We need a hand-operated clip that holds a pool robot's lid on its base, one on each flank, 40,000 a year. Datum: robot's centre plane (x 0), pool floor (z 0), clip's middle (y 0).

- Base: two lugs, 20.2 to 24.1 mm either side of the middle, reaching out to x 155. They are bored 4.2 mm for a 4 mm pin along y at x 150.5, z 66.5.
- Lid: a ledge with its top at z 85, its edge at x 155, and 42 mm long. Above it stands a 5 mm upright post at x 137.5, its top at z 101.
- Body wall: x 140 up to z 85, then sloping inward at about 47° from the horizontal.
- Room: out to x 190 when shut.

The clip must swing out by 110° to free the lid. Lifting the robot by its cable pulls 80 N through each clip. It must not open by itself. Chlorinated water, wet hands.

The pull of 80 N should shut the clip, not open it. So two hook ribs bear on the ledge from x 150.5 to 155, outboard of the pin. Each carries 40 N on about 1.8 × 4.5 mm, or 5 MPa. Ahead of each flat foot a 3 mm nose rises at 20° and draws down a lid that isn't quite seated; the feet have 0.55 mm of play.

Two springy tongues snap behind the post and hold the clip shut. They are 2 mm thick at the tip, about 2.5 mm at the root, and spread by 1 mm each. At 18 mm from the root that strains them by 1.5 × 2.5 × 1 / 18² = 1.2%, which ABS takes repeatedly.

The clip is an ABS injection moulding with 2.4 mm walls, drawn upward off a core that forms all ribs. Its pin seats are reamed to 3.97 mm, so the pin grips in the clip and turns in the lugs.

CAD program (build123d, mm):

```python
"""Side clip."""

import functools
import math
from build123d import *

DRAFT = 0.6  # degrees, on the hooks and tongues
HALF_W = 140
KNEE_Z = 85
EAVE_Z = 182
EAVE_X = 50
FLANK = (EAVE_Z - KNEE_Z) / (HALF_W - EAVE_X)  # rise over run
CLIP_TOP, CLIP_FACE_X, CLIP_BOTTOM, CLIP_WALL = 121.5, 168, 62, 2.4
CLIP_PIN_X = 150.5
CLIP_PIN_Z = 66.5
CLIP_PIN_SEAT = 3.97
CATCH_Z = KNEE_Z
HINGE_RIB_Y = 24.4
HOOK_PLAY = 0.55
HOOK_NOSE, HOOK_LEAD = 3, 20  # a ramp ahead of each hook rides over the catch's edge as the clip shuts
DETENT_X = 137.5
DETENT_D = 5
DETENT_BITE = 1
TONGUE_T = 2
TONGUE_Z = 96
TONGUE_Y = (DETENT_D + TONGUE_T) / 2 - DETENT_BITE
TONGUE_X = DETENT_X - math.sqrt((TONGUE_Y + DETENT_BITE + 0.04)**2 - TONGUE_Y**2)  # they bear on the post's back


def tan(degrees):
    return math.tan(math.radians(degrees))


def rib(x0, x1, y0, y1, tip, root, draft=DRAFT):
    """A rib or pad along Z, of this size at its tip and growing toward its root."""
    (x0, x1), (y0, y1) = sorted((x0, x1)), sorted((y0, y1))
    ring = lambda z, g: Wire.make_polygon([(x0 - g, y0 - g, z), (x1 + g, y0 - g, z), (x1 + g, y1 + g, z), (x0 - g, y1 + g, z)])
    return Solid.make_loft([ring(tip, 0), ring(root, abs(root - tip) * tan(draft))], ruled=True)


def rod(start, way, length, d):
    return Solid.make_cylinder(d / 2, length, Plane(start, z_dir=way))


def rounded(points):
    """A polygon from (u, v) corners; a third number rounds the corner."""
    with BuildSketch() as outline:
        area = sum(a[0] * b[1] - a[1] * b[0] for a, b in zip(points, [*points[1:], points[0]]))
        Polygon(*[p[:2] for p in (points if area > 0 else points[::-1])], align=None)
        for p in points:
            if len(p) > 2:
                fillet(outline.vertices().sort_by_distance((*p[:2], 0))[0], p[2])
    return outline.sketch


def prism(points, plane, start, end):
    return Solid.extrude((plane.offset(start) * rounded(points)).face(), plane.z_dir * (end - start))


def facets(faces, grow=0):
    """The convex body behind faces given as (point, outward normal), each moved out by grow."""
    body = Solid.make_box(700, 700, 700, Plane((-350, -350, -350)))
    for point, normal in faces:
        normal = Vector(normal).normalized()
        body = body.split(Plane(Vector(point) + normal * grow, z_dir=normal), Keep.BOTTOM)
    return body


def mirrored(faces, axis):
    flip = lambda v: tuple(-c if k == axis else c for k, c in enumerate(v))
    return [*faces, *[(flip(p), flip(n)) for p, n in faces]]


@functools.cache
def clip_hull(inset):
    faces = [((0, 0, CLIP_TOP), (0, 0, 1)), ((148.5, 0, CLIP_TOP), (35.5, 0, 19)), ((CLIP_FACE_X + 0.4, 0, CLIP_BOTTOM), (1, 0, tan(1.5))), ((90, 0, 0), (-1, 0, 0)), ((0, 0, 40), (0, 0, -1))]
    faces += mirrored([((0, 26.5, CLIP_TOP), (0, 0.55, 1)), ((167.6, 34, 86), (0.86, 0.52, tan(1.5)))], 1)
    hull = facets(faces, -inset)
    return hull if inset else hull.fillet(1.5, [e for e in hull.edges() if e.center().X > 91 and e.center().Z > 41])


def clip_clearance():
    """What the lid and the base take up behind a clip, with a gap of 0.5, and the finger arches in its cheeks."""
    outline = [(80, 30), (180, 30), (180, CLIP_BOTTOM), (166, CLIP_BOTTOM), (160, 79, 9), (HALF_W + 0.8, 80), (HALF_W + 0.5, KNEE_Z + 0.3), (80, KNEE_Z + 0.3 + (HALF_W + 0.5 - 80) * FLANK)]
    return prism(outline, Plane.XZ, -200, 200)


def clip_hinge_rib(side):
    return rib(CLIP_PIN_X - 4, 175, side * HINGE_RIB_Y, side * (HINGE_RIB_Y + 2.2), CLIP_BOTTOM, CLIP_TOP, 0.55)


def clip_hook(side):
    """A rib whose flat foot holds the lid's catch down, and whose nose leads it in"""
    foot = CATCH_Z + HOOK_PLAY
    ramp = Plane((CLIP_PIN_X, 0, foot), z_dir=(tan(HOOK_LEAD), 0, 1))
    return rib(CLIP_PIN_X - HOOK_NOSE, 175, side * 12, side * 13.8, foot, CLIP_TOP).split(ramp, Keep.TOP)


def clip_tongue(side):
    """A flat blade with round edges, wider at its root."""
    with BuildPart() as tongue:
        for z, length in ((TONGUE_Z, 3.5), (CLIP_TOP, 14)):
            with BuildSketch(Plane((TONGUE_X - length / 2, side * TONGUE_Y, z))):
                SlotCenterToCenter(length, TONGUE_T + 2 * (z - TONGUE_Z) * tan(DRAFT))
        loft(ruled=True)
    return tongue.part


@functools.cache
def make_side_clip(drilled=True):
    with BuildPart() as clip:
        add(clip_hull(0))
        add([clip_hull(CLIP_WALL), clip_clearance()], mode=Mode.SUBTRACT)
        add([s & clip_hull(CLIP_WALL / 2) for s in (clip_hook(-1), clip_hook(1), clip_tongue(-1), clip_tongue(1), clip_hinge_rib(-1), clip_hinge_rib(1))])
        if drilled:
            add(rod((CLIP_PIN_X, -40, CLIP_PIN_Z), (0, 1, 0), 80, CLIP_PIN_SEAT), mode=Mode.SUBTRACT)
    return clip.part


result = make_side_clip()
```
